At the top of a hand-cranked lift, the nut has to meet a firm end on its Tr20 x 4 screw. Beyond the thread the screw has a spigot, 11.96 mm in diameter and 16 mm long, with a 5 mm cross hole 8 mm from the thread's end. The nut's end face is solid outside a 20 mm circle, and the stop travels inside a tube of 28 mm bore. Somebody who keeps cranking with 150 N can drive the nut against it with about 11 kN. It lives in grease, and 2,000 a year are needed.

This is a plain ring, 25 mm outside, 12 mm inside and 16 mm long. The outside overlaps the nut's solid face by 2.5 mm all round and clears the tube by 1.5 mm. The length matches the spigot.

The nut pushes the ring off the screw, so a cross pin must hold it. A 5 mm hole through the middle of the length lines up with the spigot's and takes a heavy slotted spring pin, good for 17.5 kN in double shear. The pin presses on two walls of 6.5 mm: 11,000 / (2 × 6.5 × 5) = 169 MPa. I choose S355 to leave a good margin there.

The ring is sawn from bar, drilled both ways, tumbled and zinc plated.

CAD program (OpenSCAD, mm):

```openscad
// Stop collar.

$fn = 96;

SPIGOT = 12;
eps = 0.01;

// A drill through both walls, along x
module cross_hole() {
    translate([0, 0, 8])
        rotate([0, 90, 0])
            cylinder(h = 2 * 75, d = 5, center = true);
}

difference() {
    cylinder(h = 16, d = 25);
    translate([0, 0, -eps])
        cylinder(h = 16 + 2 * eps, d = SPIGOT);
    cross_hole();
}
```
